Four gas valves lie in the end plate of an oil cylinder and must be protected from knocks and dirt. A fitter must be able to reach them without opening the cylinder.

- Datum: the centre of the end plate's flat outer face.
- The valves sit just below that face, in rubber bushes 32 mm across, at a radius of 75 mm, at 0, 90, 180 and 270 degrees. The bushes must not creep out.
- A breather plug stands up at the centre. Its hexagon is 14 mm across flats, and it must stay open to the air.
- Four M8 threads lie at a radius of 45 mm, at 45 degrees to the valves.
- Stay within a radius of 125 mm.
- No load but knocks; outdoors.
- Yearly need: 1,500.

Within the free radius only the breather stands above the face, so a flat disc does the job without a bend. It is cut from 3.04 mm mild steel sheet, which resists a knock better than thin cover sheet, and powder-coated.

The bushes reach out to 75 + 16 = 91 mm. A diameter of 190 mm covers them with 4 mm to spare and keeps them from creeping out.

The 20 mm centre hole clears the breather's hexagon, which is 16.2 mm over its corners, so the breather stays in place and open while the lid comes off. Four 9 mm holes take the M8 screws. These sit inside the ring of valves, so the disc need be no larger than the valves demand.

CAD program (build123d, mm):

```python
"""End lid."""

import math
from dataclasses import dataclass
from functools import cache
from build123d import *

SHEET = 3.04
PITCH = {3: 0.5, 4: 0.7, 5: 0.8, 6: 1, 8: 1.25, 10: 1.5, 12: 1.75, 16: 2, 20: 2.5, 24: 3}
CLEAR = {3: 3.4, 4: 4.5, 5: 5.5, 6: 6.6, 8: 9, 10: 11, 12: 13.5, 16: 17.5, 20: 22, 24: 25}
Z = Vector(0, 0, 1)
SUB = Mode.SUBTRACT


def polar(radius, angle, about=(0, 0)):
    return about[0] + radius * math.cos(math.radians(angle)), about[1] + radius * math.sin(math.radians(angle))


def spaced(count, first=0):
    return tuple(first + 360 * k / count for k in range(count))


def outline(corners, plane=Plane.XY):
    """A face through corners (x, y) or (x, y, radius)."""
    face = Face(Wire.make_polygon([c[:2] for c in corners]))
    for corner in (c for c in corners if len(c) > 2):
        face = face.fillet_2d(corner[2], [face.vertices().sort_by_distance(corner[:2])[0]])
    return plane * (face if face.normal_at().Z > 0 else -face)


def spun(corners, at=Location()):
    """A solid of revolution about Z through corners (radius, z) or (radius, z, fillet)."""
    return at * Solid.revolve(outline(corners, Plane.XZ), 360, Axis.Z)


@dataclass
class Holes:
    """Drilled holes. thread: the tapped length of an M d thread; fine: its pitch, if not coarse;
    sink: diameter and height of a spot face above the place."""
    name: str
    places: list
    d: float
    depth: float
    thread: float = 0
    sink: tuple = ()
    ream: bool = False
    above: float = 0
    fine: float = 0

    @property
    def drill(self):
        return round(self.d - (self.fine or PITCH[self.d]) + 0.01, 1) if self.thread else self.d

    def solids(self):
        r, core = self.d / 2, self.drill / 2
        top = self.sink[1] + 1 if self.sink else self.above + 0.5
        mouth = [(r, 0), (self.sink[0] / 2, 0), (self.sink[0] / 2, top)] if self.sink else [(r, top)]
        tapped = [(core, -self.thread), (r, -self.thread)] if self.thread else []
        hole = spun([(0, -self.depth - 0.6 * core), (core, -self.depth), *tapped, *mouth, (0, top)])
        return [at * hole for at in self.places]


def tapped(name, places, size, length, fine=0, **more):
    return Holes(name, places, size, length + 3 * (fine or PITCH[size]), length, fine=fine, **more)


def machine(features):
    for drilled in (False, True):
        if cuts := [solid for feature in features if isinstance(feature, Holes) == drilled for solid in feature.solids()]:
            add(cuts, mode=SUB)


@dataclass
class Plate:
    """A flat piece on z = 0: its outline (corners, a face or a diameter), cut holes (x, y, diameter), windows, and drilled holes."""
    thickness: float
    rim: object
    holes: tuple = ()
    windows: tuple = ()
    drilled: tuple = ()

    def blank(self):
        with BuildSketch() as flat:
            if isinstance(self.rim, list):
                add(outline(self.rim))
            elif isinstance(self.rim, Face):
                add(self.rim)
            else:
                Circle(self.rim / 2)
            for x, y, d in self.holes:
                with Locations((x, y)):
                    Circle(d / 2, mode=SUB)
            for window in self.windows:
                add(outline(window), mode=SUB)
        return flat.sketch.face()


def cut_out(plate):
    with BuildPart() as piece:
        extrude(plate.blank(), plate.thickness, dir=Z)
        machine(plate.drilled)
    return piece.part


LID_SCREWS = [polar(45, a) for a in spaced(4, 45)]
END_LID = Plate(SHEET, 190, [(0, 0, 20), *((*p, CLEAR[8]) for p in LID_SCREWS)])


@cache
def make_end_lid():
    return cut_out(END_LID)


result = make_end_lid()
```
